Through this outlet of an indoor busway, a tap-off box's jaws, up to 16 mm wide and 3 to 3.5 mm open at rest, reach five upright bars' contacts 17 mm apart, alternating between two rows 55 mm apart, down to 3 mm above the bars' axis. From that axis, the insulated bars, up to 5.9 mm thick, top out at 26.4 mm, and the four live ones have notches 32 mm long with floors at 22.4 mm, by which this part must hold them lengthwise; a support's deck, 113 x 92 mm, lies at 0, and the steel cover, from 50.5 to 52 mm, has an opening of 121.2 x 101.2 mm, with cleats below it from 70.3 mm either side of the middle. Sponge pads 6 mm thick, squeezed by 2 mm between this part and the cover, keep it from rattling. A link bolted to the earth bar passes one end of this part 47.4 mm to the side of the middle, up to 40.5 mm above the axis; on the other side a mica liner stands 50 mm from the middle, up to 44 mm. It must keep a 12 mm finger off live copper, resist a 200 N pull, insulate for 1,000 V and not melt at 750 °C; 2,000 are needed a year.

A thermoplastic would melt in the fire, so the socket is compression moulded in glass-filled thermoset (BMC), with 1° of draft.

- **Wells:** five separate wells stand on the support's deck and wall the poles off from each other. Their flared mouths lead the jaws in; each well is 17.5 mm wide at its throat and still 16.1 mm at the deck.
- **Finger guards:** a fixed rib over each live bar leaves two slots of at most 7.7 mm, too narrow for a 12 mm finger, and needs no shutter. Its foot sits in the bar's notch and holds the bar.
- **Combs:** the end walls straddle the bars and reach 8 mm down over the support's ends.
- **Lugs:** four lugs stop 0.3 mm under the cover. If they share the 200 N, each takes 50 N; pressed at its tip, it bends with 50 x 9 / 60 mm³ = 7.5 MPa.

CAD program (build123d, mm):

```python
"""Socket. Face with five flared wells that stand on the support; a comb at each end straddles the bars and carries a wing.

A finger guard spans each live well over the bar's edge. It leaves two slots under 8 wide for the jaw's leaves (IP2X).
Four lugs on the wings stop it under the cover, so that it can't be drawn off the support."""

import math
from build123d import *

SHEET = 1.52  # 16 gauge
WIDTH = 145
HEIGHT = 104
COVER_INSIDE = HEIGHT / 2 - SHEET
POLES = N, L1, L2, L3, PE = -2, -1, 0, 1, 2  # places in the stack, from near to far
BAR_H = 50.8  # 2 inch flat
LIVE_T = 4
BAR_T = {pole: LIVE_T / 2 if pole == PE else LIVE_T for pole in POLES}
EDGE_LAND = 1  # flat between the two rounds of an edge
TAP_PITCH = 17
MICA = 0.3  # tape of 0.15, half-lapped, as wound
SLEEVE = 0.65  # as shrunk onto the taped bar, from a tube of 45 x 0.5
INSULATION = MICA + SLEEVE
STACK_TOP = BAR_H / 2 + INSULATION
TAP_Y = {pole: pole * TAP_PITCH - (LIVE_T - BAR_T[pole]) / 2 for pole in POLES}
CONTACT_L = 30
CONTACT_TOP = 37  # of the earth contact, which so leads the live copper by 14.6, and of the finger guards
NOTCH_DEPTH = 3
NOTCH_R = 1
NOTCH_L = CONTACT_L + 2 * NOTCH_R
NOTCH_Z = BAR_H / 2 - NOTCH_DEPTH
GUARD_T = 2.5  # at its foot: the jaws pass it without gripping
GUARD_PLAY = 0.4  # in the notch
SOCKET_L = 120
SOCKET_W = 100
SOCKET_R = 2
SOCKET_TOP = HEIGHT / 2 + 1
ROW_X = 27.5
WELL = (38, 17.5)  # takes jaws 16 wide down to the deck
LEDGE = 1
LEDGE_FALL = 1.5
MOUTH_DEPTH = 10
MOUTH_FLARE = 14
WINDOW_R = 1.5
FACE_R = 1
WALL = 2.5
DRAFT = 1
WING = (10, 84)  # reach and width of the wings under the cover
STOP = (9, 11)  # reach and width of the lugs at the wings' ends
STOP_Y = 35.5
STOP_GAP = 0.3  # under the cover
PAD_T = 6
PAD_SQUEEZE = 2
WING_T = 2
WING_TOP = COVER_INSIDE - PAD_T + PAD_SQUEEZE
PARTING = WING_TOP - WING_T / 2
RIB = 3
RIB_R = 0.7
GUSSET_H = 14
COMB_T = 4
COMB_LAP = 8  # the combs reach this far down over the support's ends
GROOVE_PLAY = 0.3
ROOT_R = 1
WINDOWS = {pole: (-ROW_X if pole % 2 else ROW_X, pole * TAP_PITCH) for pole in POLES}
LIVE_WINDOWS = [WINDOWS[pole] for pole in POLES if pole != PE]
SUPPORT_W = 92
FROM_LEFT = (Align.MIN, Align.CENTER)
FROM_BELOW = (Align.CENTER, Align.MIN)


def notch(play=0):
    """The cut in a bar's upper edge, about the middle of its window."""
    with BuildPart() as cut:
        with BuildSketch(Plane.XZ), Locations((0, NOTCH_Z + play)):
            RectangleRounded(NOTCH_L - 2 * play, BAR_H, NOTCH_R, align=FROM_BELOW)
        extrude(amount=TAP_PITCH / 2, both=True)
    return cut.part


def bar_grooves(thicknesses, way, mouth, grown=0):
    """A drafted groove for each bar, seen along the bars: from its upper (1) or lower (-1) edge to the height of the mouth."""
    floor = way * (STACK_TOP + grown)
    with BuildSketch(Plane.YZ) as grooves:
        for pole, thickness in thicknesses.items():
            narrow = thickness / 2 + INSULATION + GROOVE_PLAY + grown
            wide = narrow + abs(mouth - floor) * math.tan(math.radians(DRAFT))
            with Locations((TAP_Y[pole], 0)):
                groove = Polygon((-narrow, floor), (narrow, floor), (wide, mouth), (-wide, mouth), align=None)
            fillet(groove.vertices().sort_by_distance((TAP_Y[pole], floor))[:2], narrow - GROOVE_PLAY - EDGE_LAND / 2)
    return grooves.sketch


def level(part, z, but=()):
    """The edges that lie flat at this height."""
    return ShapeList(edge for edge in part.edges() if edge not in but and all(abs(end.Z - z) < 0.001 for end in edge.vertices()))


def window(z, flare=0, wall=0):
    """Outline of a well at this height, widened by the mouth's flare and by a wall round it."""
    with BuildSketch(Plane.XY.offset(z)) as outline:
        RectangleRounded(*(size + 2 * (flare + wall) for size in WELL), WINDOW_R + wall)
    return outline.sketch


def flared_well(top, wall=0):
    """The room for a tap-off's jaw: a flared mouth, and a sloping ledge that leads it on into the well round the bar."""
    ledge, slope = SOCKET_TOP - MOUTH_DEPTH, math.tan(math.radians(MOUTH_FLARE))
    throat = ledge - LEDGE_FALL
    with BuildPart() as well:
        loft([window(throat, 0, wall), *[window(z, LEDGE + (z - ledge) * slope, wall) for z in (ledge, top)]], ruled=True)
        extrude(window(throat, 0, wall), -throat, taper=DRAFT)
    return well.part


def socket_grooves():
    """The bars' ways through combs and wells, notched like the bars, so that each finger guard keeps a foot."""
    foot = notch(GUARD_PLAY)
    with BuildPart() as grooves:  # PE's is as wide as the others, since its link may draw it aside
        extrude(bar_grooves(dict.fromkeys(POLES, LIVE_T), 1, -COMB_LAP), SOCKET_L, both=True)
        with Locations(*LIVE_WINDOWS):
            add(foot, mode=Mode.SUBTRACT)
    return grooves.part


def socket_hollow():
    """The room under the socket's face, between its combs."""
    ceiling = SOCKET_TOP - WALL
    with BuildPart() as hollow:
        with BuildSketch(Plane.XY.offset(ceiling)):
            Rectangle(SOCKET_L - 2 * COMB_T, WIDTH)
        extrude(amount=-ceiling - COMB_LAP, taper=-DRAFT)
        fillet(hollow.edges().filter_by(Axis.Y).group_by(Axis.Z)[-1], ROOT_R)
    return hollow.part


ceiling = SOCKET_TOP - WALL
comb, wing_under = (SOCKET_L - COMB_T) / 2, WING_TOP - WING_T
tube, well = flared_well(ceiling, WALL), flared_well(SOCKET_TOP)
with BuildPart() as guard:
    with BuildSketch(Plane.XY.offset(NOTCH_Z + GUARD_PLAY)):
        Rectangle(WELL[0] + WALL, GUARD_T)
    extrude(amount=CONTACT_TOP - NOTCH_Z - GUARD_PLAY, taper=DRAFT)
    fillet(guard.edges().filter_by(Axis.X).group_by(Axis.Z)[-1], RIB_R)
with BuildPart() as gusset:
    with BuildSketch(Plane.XY.offset(wing_under)), Locations((comb, 0)):
        Rectangle(WING[0], RIB, align=FROM_LEFT)
    extrude(amount=-GUSSET_H, taper=DRAFT)
    split(bisect_by=Plane((comb + WING[0], 0, wing_under), z_dir=(-GUSSET_H, 0, WING[0])))
with BuildPart() as socket:
    with BuildSketch(Plane.XY.offset(PARTING)):
        RectangleRounded(SOCKET_L, SOCKET_W, SOCKET_R)
    extrude(amount=SOCKET_TOP - PARTING, taper=DRAFT)
    with BuildSketch(Plane.XY.offset(PARTING)):  # the combs clear the earth link and the liner
        RectangleRounded(SOCKET_L, SUPPORT_W, SOCKET_R)
    extrude(amount=-PARTING - COMB_LAP, taper=DRAFT)
    add(socket_hollow(), mode=Mode.SUBTRACT)
    face_edges = level(socket, ceiling)
    with Locations(*WINDOWS.values()):
        add(tube)
    fillet(level(socket, ceiling, but=face_edges), ROOT_R)
    with Locations(*WINDOWS.values()):
        add(well, mode=Mode.SUBTRACT)
    fillet(socket.faces().sort_by(Axis.Z)[-1].edges(), FACE_R)
    with BuildSketch(Plane.XY.offset(PARTING)):  # wings
        RectangleRounded(SOCKET_L + 2 * WING[0], WING[1], SOCKET_R)
        Rectangle(2 * comb, SOCKET_W, mode=Mode.SUBTRACT)
    extrude(amount=WING_T / 2, both=True, taper=DRAFT)
    fillet(socket.edges(Select.NEW), ROOT_R)
    with PolarLocations(0, 2), GridLocations(0, TAP_PITCH, 1, len(POLES) - 1):
        add(gusset.part)
    fillet(socket.edges(Select.NEW), RIB_R)
    with BuildSketch(Plane.XY.offset(PARTING)), PolarLocations(comb, 2), GridLocations(0, 2 * STOP_Y, 1, 2):  # lugs
        RectangleRounded(COMB_T / 2 + STOP[0], STOP[1], WINDOW_R, align=FROM_LEFT)
    extrude(amount=COVER_INSIDE - STOP_GAP - PARTING, taper=DRAFT)
    with Locations(*LIVE_WINDOWS):
        add(guard.part)
    add(socket_grooves(), mode=Mode.SUBTRACT)

result = socket.part
```
